A drone's landing leg plugs into its body and is released by hand. Design the fixed receiver. Datum: the middle of the lower edge of the body's side wall, which leans 3° inward going up.
- Wall: M3 threads 17 and 43 mm above the edge, each pair 35 mm apart.
- Leg: its mouth plane is centred 22.4 mm out and 10.2 mm below the datum; the axis rises inward, 28° from upright.
- Leg's plug: 18 mm across, enters 21 mm. A 3.1 mm slot, fore and aft, crosses its last 5 mm and must stop the leg turning.
- Collar on the leg: 27.6 mm bore, with two lips 23.8 mm apart and 3 mm thick, which end up 6 to 9 mm above the mouth. A quarter turn must draw it tight, hold it and stop it.
- Hard landing: 320 N upward, 131 mm out from the wall.
- Mud and rain; 20,000 a year.

The landing load puts 320 N × 131 mm = 42 N m on the wall. Pivoting on the flange's top edge, each lower screw takes about 660 N. So the flange is 5 mm thick at its screws, and the sloping barrel runs straight into it. A die casting in A380 makes this in one piece, with the bore formed by a sliding core.

The barrel is 27 mm outside with an 18 mm bore, reamed 23.5 mm deep with a wide mouth to find the plug. A reamed cross hole 18 mm up takes a 3 mm pin, which enters the plug's slot and keys the leg.

For the collar, two flats 23.2 mm apart let its lips pass. Above them a groove receives the lips as they turn. Its lower edge is a ramp of about 1 mm that draws the collar up. The collar then drops over a 0.4 mm ridge, and a solid corner ends the quarter turn, so the hand feels when it is locked.

The model, in CadQuery:

```python
"""Leg socket, in its place on the drone's left side: x outward, y aft, z up.

The brief's datum is at (70.7, 0, 24). The arms' figures only serve to find that wall.
"""

import math
import cadquery as cq

TIPS = ((366, -243, 73), (310, 344, 65))  # where tube axis and motor axis meet
ARM_HEADINGS = (-32, 47)
ARM_LENGTHS = (355, 375)  # chassis wall to motor axis
DIHEDRAL = 3
PIN_PRESS = 0.02  # dowels' holes are reamed this much under size
RIM = 24
FACET_HALVES = (23, 21)
LEG_BOLT_Y, LEG_BOLT_Z = 17.5, (41, 67)
DETENT = 0.4
SKID_AT, SPLAY, LEG_L = (202, 0, -191), 28, 232
LEG_BARREL, LEG_FLATS, LEG_BORE, LEG_GROOVE, LEG_PIN_Z, LEG_FLANGE_T = 27, 23.2, 18, 6, 18, 5
LIP, LIP_PLAY = 3, 0.6
LEG_BORE_L = 23.5
LEG_MOUTH = 19.2


def tan(degrees):
    return math.tan(math.radians(degrees))


def about_z(points):
    """A half section of (radius, z), revolved about Z."""
    return cq.Workplane("XZ").polyline(points).close().revolve(360, (0, 0, 0), (0, 1, 0))


def placed(body, frame):
    return cq.Workplane(obj=body.val().moved(frame))


def facet_end(k):
    """The x of the first end, at the rim, of the wall that carries a left arm."""
    way, rise = math.radians(ARM_HEADINGS[k]), math.radians(DIHEDRAL)
    root_z = TIPS[k][2] - ARM_LENGTHS[k] * math.sin(rise)
    reach = ARM_LENGTHS[k] * math.cos(rise) - (root_z - RIM) * tan(DIHEDRAL)
    return TIPS[k][0] - reach * math.cos(way) + FACET_HALVES[k] * math.sin(way)


LEG_FRAME = cq.Location(SKID_AT, (0, 1, 0), -SPLAY) * cq.Location((0, 0, LEG_L))
WAIST = facet_end(1)
WAIST_FRAME = cq.Location((WAIST, 0, RIM), (0, 1, 0), 90 - DIHEDRAL)  # on the left wall: x down it, z outward
LEG_BOLTS = [(RIM - z, s * LEG_BOLT_Y) for z in LEG_BOLT_Z for s in (1, -1)]


def crown(thick, at):
    """The section of a cast flange, drafted from its middle; it has that thickness at its screws."""
    return [(-30, -1), (30, -1), *((u, thick + (at - abs(u)) * tan(0.6)) for u in (30, 0, -30))]


def blunt_tip(x, side, span, radius):
    """Start, middle and end of the arc that rounds a flange end's shallow tip, 0.3 high over span each way."""
    a = math.atan(0.3 / span)
    x_end, y_end = x - side * radius * math.tan(a) * math.sin(a), side * radius * math.sin(a)
    return (x_end, -y_end), (x - side * radius * (1 / math.cos(a) - 1), 0), (x_end, y_end)


def leg_core():
    return about_z([(0, 0), (LEG_BORE / 2 - 0.4, 0), (LEG_BORE / 2 - 1.2, 26), (3, 40), (0, 41)])


def leg_catch():
    """In the collar's groove: a corner that stops one lip after a quarter turn, and the ridge that it drops over."""
    corner = (
        cq.Workplane("XY", origin=(0, 0, LEG_GROOVE - 1))
        .polyline([(10, 0), (0, -10), (0, -half), (half - 0.2, -half), (half, 0)])
        .close()
        .extrude(flank - LEG_GROOVE + 2)
    )
    ring = cq.Workplane("XY").circle(r).circle(10.5).extrude(12)
    return corner.union(detent_ridge()).intersect(ring)


def detent_ridge():
    run = 1.2
    return (
        cq.Workplane("XY", origin=(0, 0, LEG_GROOVE - 0.2))
        .moveTo((10 + r) / 2, 0)
        .rect(r - 10, 2 * 1.6)
        .workplane(offset=DETENT + 0.2)
        .moveTo((10 + r - run) / 2, 0)
        .rect(r - run - 10, 2 * (1.6 - run))
        .loft(ruled=True)
    )


machined = True

r, flank, half = LEG_BARREL / 2, LEG_GROOVE + LIP + LIP_PLAY, LEG_FLATS / 2

# The barrel, upright at the origin
barrel = about_z([(0, 0), (r - 0.5, 0), (r, 0.5), (r, LEG_GROOVE - 0.1), (half - 0.2, LEG_GROOVE), (half - 0.2, flank),
                  (r, flank + 0.1), (r, 11.5), (12, 13), (11.5, 27), (5.5, 53), (0, 56)])
barrel = barrel.cut(
    cq.Workplane("XY")
    .pushPoints([(0, s * (half + 20) / 2) for s in (1, -1)])
    .rect(40, 20 - half)
    .extrude(LEG_GROOVE + 1)
)
# a ramp that draws the collar up
ramp = (
    cq.Workplane("YZ")
    .polyline([(5.9, LEG_GROOVE + 0.1), (half + 0.6, LEG_GROOVE - 0.9), (half + 0.6, LEG_GROOVE + 0.1)])
    .close()
    .extrude(r + 1)
    .cut(cq.Workplane("XY").circle(half - 0.2).extrude(flank))
)
catch = leg_catch()
for turn in (0, 180):
    barrel = barrel.cut(ramp.rotate((0, 0, 0), (0, 0, 1), turn))
    barrel = barrel.union(catch.rotate((0, 0, 0), (0, 0, 1), turn))

# Only what stands outside the wall remains
outside = cq.Workplane(cq.Plane(WAIST_FRAME)).rect(150, 150).extrude(80)
socket = placed(barrel, LEG_FRAME).intersect(outside)

# The flange, flat at the origin
top, foot, end = RIM - LEG_BOLT_Z[1] - 5, -2, LEG_BOLT_Y + 4.5
waist = RIM - LEG_BOLT_Z[0] + 5
foot_tip = blunt_tip(foot + 0.3, 1, 8, 10)
top_tip = blunt_tip(top - 0.3, -1, end, 10)
flange = (
    cq.Workplane("XY")
    .moveTo(waist, -end)
    .lineTo(foot, -8)
    .lineTo(*foot_tip[0])
    .threePointArc(foot_tip[1], foot_tip[2])
    .lineTo(foot, 8)
    .lineTo(waist, end)
    .lineTo(top, end)
    .lineTo(*top_tip[0])
    .threePointArc(top_tip[1], top_tip[2])
    .lineTo(top, -end)
    .close()
    .extrude(LEG_FLANGE_T + 1)
    .edges("|Z")
    .filter(lambda e: abs(e.Center().y) > 1)
    .fillet(4.5)
    .intersect(cq.Workplane("YZ").polyline(crown(LEG_FLANGE_T, LEG_BOLT_Y)).close().extrude(60, both=True))
)
socket = socket.union(placed(flange, WAIST_FRAME))

socket = socket.cut(placed(leg_core(), LEG_FRAME))
if machined:
    bore = about_z([(0, 0), (LEG_MOUTH / 2, 0), (LEG_BORE / 2, (LEG_MOUTH - LEG_BORE) / 2), (LEG_BORE / 2, LEG_BORE_L), (0, LEG_BORE_L + 5.4)])
    pin = cq.Workplane("XZ").center(0, LEG_PIN_Z).circle((3 - PIN_PRESS) / 2).extrude(15, both=True)
    bolts = cq.Workplane(cq.Plane(WAIST_FRAME)).pushPoints(LEG_BOLTS).circle(3.4 / 2).extrude(LEG_FLANGE_T + 1)
    socket = socket.cut(placed(bore, LEG_FRAME)).cut(bolts).cut(placed(pin, LEG_FRAME))

result = socket
```
